Folding awning arms have hinged ends: this fitting closes the end of an arm tube and turns on the hinge pin. Four go into each awning, 8,000 a year.

From the pin's axis, at mid-height:
- Pin 16 mm, in two flanged bushes, 18 mm outside and 17 long including a 1 mm flange 24 mm across.
- Clevis: lugs 50.4 mm apart and 11.8 thick. On the side that the arm sweeps, their corners reach 35 mm from the pin. The clevis base is 26 mm behind the pin.
- Arm tube: oval, 45 × 70 mm outside and 40 × 65 inside, with full-round ends. It starts 50 mm from the pin on the same centre line. Two 6.6 mm holes, one in each flat side, are 25 mm from its end.
- Swing: 82 degrees.
- Worst load: 810 Nm, bending the arm downward.
- Outdoors, with salt air.

810 Nm must go from a pin into a thin tube, and 8,000 a year pays for a die. The eye is forged in 6061, brought to T6, machined and powder-coated. Parting is at mid-height, with 3 degrees of draft and 3 mm edges.

The eye is 47.5 mm high; with two bush flanges it fills 49.5 of the clevis's 50.4 mm. The bushes' centres are 31.5 mm apart, so each takes about 26 kN. Some 11 mm of metal on either side of the 18 mm bore keeps that near 70 MPa. The nose ends 21 mm from the pin, clear of the clevis base.

The 74 mm high collar starts 36 mm out, just past the lugs' corners, and gives the tube a face to butt on. Beyond it a milled oval spigot, 39.7 × 64.7 mm and 85 mm long, leaves 0.15 mm all round for adhesive. An M6 thread in each side lines up with the tube's holes.

The part in CadQuery (millimetres):

```python
"""Arm eye."""

import cadquery as cq

arm_w = 45
arm_h = 70
arm_wall = 2.5
eye_butt = 50
eye_spigot = 85
spigot_screw = 25
spigot_tap = 14
spigot_w, spigot_h = arm_w - 2 * arm_wall - 0.3, arm_h - 2 * arm_wall - 0.3
forge_draft = 3
forge_r = 3
body_w = 54
eye_h = 47.5
fork_h = 74
bush_d = 18


def forged(outline, thickness):
    """A shape with draft to both sides of the parting at z = 0."""
    return (
        cq.Workplane("XY")
        .placeSketch(outline)
        .extrude(thickness / 2, taper=forge_draft)
        .faces(">Z")
        .edges()
        .fillet(forge_r)
        .mirror("XY", union=True)
    )


def make_fitting(forging, butt, spigot_length):
    """A forging with its spigot milled and tapped."""
    milled = (
        cq.Workplane("YZ", origin=(butt, 0, 0))
        .rect(100, 120)
        .slot2D(spigot_h, spigot_w, 90)
        .extrude(spigot_length)
    )
    end = cq.Workplane("YZ", origin=(butt + spigot_length, 0, 0)).rect(100, 120).extrude(20)
    part = forging.cut(milled).cut(end)
    for s in (1, -1):
        tap = (
            cq.Workplane("XZ", origin=(butt + spigot_screw, s * spigot_w / 2, 0))
            .circle(3)
            .extrude(s * spigot_tap)
        )
        part = part.cut(tap)
    return part


def eye_forging():
    w, far = body_w / 2 - 2, eye_butt + eye_spigot + 4
    eye = (
        cq.Sketch()
        .polygon([(-21, -21), (60, -21), (60, 21), (-21, 21), (-21, -21)])
        .vertices("<X")
        .fillet(20)
        .reset()
        .vertices(">X")
        .fillet(6)
        .reset()
    )
    body = (
        cq.Sketch()
        .polygon([(36, -w), (far, -w), (far, w), (36, w), (36, -w)])
        .vertices()
        .fillet(6)
        .reset()
    )
    # the seam where the eye runs into the end of the body
    seam = cq.selectors.BoxSelector((35, -22, -25), (39, 22, 25), boundingbox=True)
    return forged(eye, eye_h).union(forged(body, fork_h)).edges(seam).fillet(forge_r)


bore = cq.Workplane("XY").circle(bush_d / 2).extrude(eye_h, both=True)

result = make_fitting(eye_forging(), eye_butt, eye_spigot).cut(bore)
```
